Connect a crank to a lever. The two pins are 225 mm apart, and that distance has to be adjustable by 2 mm when the machine is built.

At each pin sits a bought rod end with an M8 internal thread, 17 mm deep. Its face is 36 mm from the pin's centre, and it needs 13 mm of thread engaged. An M8 nut, 6.8 mm high, locks each one.

The part pushes and pulls with up to 420 N, 200 cycles a minute, for the machine's whole life. It passes through a guard by a slot 10 mm high, and is laid into that slot through a gap 9 mm wide, so nothing between the two nuts may be thicker than the gap. It works under a dry cover. Annual quantity: 400.

Length first: 225 − 2 × (36 − 13) = 179 mm. The guard's 9 mm gap and the M8 threads both point to plain 8 mm round bar, so no diameter has to be turned down along the middle.

Both ends are threaded M8 and finish in a relief groove, 3 mm wide and 6 mm in diameter, which ends 24 mm from the tip. That leaves 21 mm of thread for 13 mm of engagement and the 6.8 mm nut. For adjustment each rod end can be screwed 1.2 mm further on before its nut reaches the groove, 2.4 mm in all.

The groove is the weakest section: 420 N on 28 mm² is 15 MPa, low for reversing load even with the notch. In compression an 8 mm bar pinned over 225 mm buckles at about 8 kN. S235 is therefore enough, zinc plated against damp.

CAD program (CadQuery, mm):

```python
"""Rod."""

import cadquery as cq

ROD = 225
ROD_END_L = 36
ROD_THREAD = 13
ROD_L = ROD - 2 * (ROD_END_L - ROD_THREAD)


def turned(*outline):
    """A body of revolution about z, from (radius, z) corners."""
    return cq.Workplane("XZ").polyline(outline).close().revolve(360, (0, 0), (0, 1))


ROD_D, ROD_END_THREAD = 8, 24

a, b = ROD_END_THREAD, ROD_L - ROD_END_THREAD
r = ROD_D / 2

result = turned(
    (0, 0), (r - 0.8, 0), (r, 0.8),
    (r, a - 3), (3, a - 3), (3, a), (r, a),
    (r, b), (3, b), (3, b + 3), (r, b + 3),
    (r, ROD_L - 0.8), (r - 0.8, ROD_L), (0, ROD_L),
)
```
